Connector for three battery cells side by side in a drone's pack. It joins them in parallel at one end and is welded to each.

Measured from the middle cell's axis:
- Cells: 21.6 mm in diameter, axes at x −21.7, 0 and 21.7. The positive caps are 9 mm across; insulating paper covers the can's rim round them.
- The next row of cells lies 22 mm away and is at another voltage.
- The case's inner wall is at x ±33.

In the worst position the pack's lead is joined midway between two cells and draws 117 A at peak, 39 A from each cell. Hover draws 43 A in all, for a few minutes. Eight are used per pack, so 4,800 a year.

With the lead between two cells, one side of the joint carries the current of two: 78 A at peak. Copper 12 mm wide and 0.3 thick has 3.6 mm² there. Over the 11 mm to the next cell that makes about 0.3 W at peak, and far less in hover. Nickel of the same size would heat about four times as much.

The width covers a 9 mm cap with 1.5 mm to spare on each side, and leaves 10 mm to a strip of the same width on the next row. The length of 55.4 mm passes the outer cells' axes by 6 mm, so their caps are covered too, and stays over 5 mm from the case.

The strip is flat and laser cut from foil, with 3 mm corners. It has no holes, so any part of it over a cap can be welded.

CAD program (CadQuery, mm):

```python
"""Cell strip."""

import cadquery as cq

CELL_PITCH = 21.7
STRIP = 0.3
PAPER = 0.3
ROW_PITCH = CELL_PITCH + PAPER  # the cells of a row are in parallel; fish paper lies between the rows
STRIP_HALF = 6

rows = 1

result = (
    cq.Workplane("XY")
    .rect(2 * (CELL_PITCH + 6), (rows - 1) * ROW_PITCH + 2 * STRIP_HALF)
    .extrude(STRIP)
    .edges("|Z")
    .fillet(3)
)
```
